The left wall of a shallow bedside drawer joins front to back and is also the part that slides.

- The drawer is 250 mm long and 61 mm high at the front, in an opening 62 mm high, with 1 mm of room beside it.
- The front is 18 mm thick, the back 9 mm. Both have three dovetail sockets 9 mm deep, at a 20 mm pitch about the front's mid-height, 12 mm wide at the widest, sloped 14 degrees and rounded inside. The back is 40 mm high, so its upper and lower sockets are halves.
- The 4 mm plywood bottom is centred 22 mm below the front's mid-height and enters the wall up to 4 mm.
- Load: 3 kg in the drawer, shared by two walls. A 100 N pull on the front puts 50 N on this joint.
- The drawer can be taken out, and should go back in easily.
- Humidity 30–70%; 900 a year.

Because its lower edge rubs on every opening, the wall is beech, waxed. It is 9 mm thick, which leaves 5 mm behind the 4 mm groove for the bottom. Its height is 60.5 mm, half a millimetre below the front, because beech swells noticeably across the grain.

Between shoulders it measures 250 - 18 - 9 = 223 mm. Three tails at each end are 11.8 mm wide at the tip, 0.2 mm less than their sockets, with round backs to suit a routed socket. Their slope carries the 50 N without relying on glue alone. The groove runs out through the lowest tail.

The rear end is bevelled at 15 degrees on the outside, below and above, so the drawer finds its opening when put back. Having bevels at one end only makes the piece left-handed. It is grooved and bevelled lying flat, then stood on end for the tails.

The part in FreeCAD (millimetres):

```python
"""Left drawer side. Origin: on its outer face, between the middle tails."""

from math import radians, tan

import FreeCAD as App
import Part
from FreeCAD import Vector

PLY = 4  # the drawer's bottom
FIT = 0.2  # play of the bottom in its groove, and of a tail in its socket
RAIL_H = 16
RAIL_PITCH = 78
GAP = 1  # at each side and above
DRAWER_H = RAIL_PITCH - RAIL_H - GAP
DRAWER_L = 250  # over front and back
FRONT_T, WALL_T = 18, 9  # fronts; drawer sides and backs
WALL_H = DRAWER_H - 0.5  # the beech sides swell more than the front
TAIL_W, TAIL_ANGLE, TAIL_PITCH = 12, 14, 20  # machine dovetails
TAILS = (-TAIL_PITCH, 0, TAIL_PITCH)
FLOOR_GROOVE, FLOOR_Z = 4, TAILS[0] - PLY / 2  # the groove for a drawer's bottom lies within the lowest tail
LEAD_ANGLE = 15  # bevels at a drawer's rear corners lead it into its opening
LEAD_LOW, LEAD_HIGH = 10, 5  # their length on a side's lower and upper edge


def face_yz(points, x=0):
    """A polygonal face at x, from its (y, z) corners."""
    corners = [Vector(x, y, z) for y, z in points]
    return Part.Face(Part.makePolygon(corners + corners[:1]))


def dovetail(width):
    """A round-backed tail along +y from its root; x = 0 is the drawer's outer face."""
    tip, root = width / 2, width / 2 - WALL_T * tan(radians(TAIL_ANGLE))
    axis_x = WALL_T - TAIL_W / 2
    back = face_yz([(0, 0), (WALL_T, 0), (WALL_T, tip), (0, root)], axis_x).revolve(
        Vector(axis_x, 0, 0), Vector(0, 1, 0), 180
    )
    flat = face_yz([(0, -root), (WALL_T, -tip), (WALL_T, tip), (0, root)]).extrude(Vector(axis_x, 0, 0))
    return flat.fuse(back).removeSplitter()


length, tail = DRAWER_L - FRONT_T - WALL_T, dovetail(TAIL_W - FIT)
low, lean = -DRAWER_H / 2, tan(radians(LEAD_ANGLE))
high, end = low + WALL_H, DRAWER_L / 2

side = Part.makeBox(WALL_T, length, WALL_H, Vector(0, -length / 2, low))
tails = []
for z in TAILS:
    placed = tail.translated(Vector(0, length / 2, z))
    tails += [placed, placed.rotated(Vector(0, 0, 0), Vector(1, 0, 0), 180)]
side = side.multiFuse(tails).removeSplitter()

# groove for the bottom
side = side.cut(
    Part.makeBox(
        FLOOR_GROOVE,
        DRAWER_L,
        PLY + FIT,
        Vector(WALL_T - FLOOR_GROOVE, -DRAWER_L / 2, FLOOR_Z - (PLY + FIT) / 2),
    )
)

# lead-in: outside, below and above
outside = Part.Face(
    Part.makePolygon(
        [
            Vector(0, length / 2, -DRAWER_H),
            Vector(lean * (end - length / 2), end, -DRAWER_H),
            Vector(0, end, -DRAWER_H),
            Vector(0, length / 2, -DRAWER_H),
        ]
    )
).extrude(Vector(0, 0, 2 * DRAWER_H))
y_low, y_high = length / 2 - LEAD_LOW, length / 2 - LEAD_HIGH
below = face_yz([(y_low, low), (end, low), (end, low + lean * (end - y_low))]).extrude(Vector(WALL_T, 0, 0))
above = face_yz([(y_high, high), (end, high), (end, high - lean * (end - y_high))]).extrude(Vector(WALL_T, 0, 0))
side = side.cut(outside).cut(below).cut(above)

result = side.removeSplitter()
Part.show(result)
```
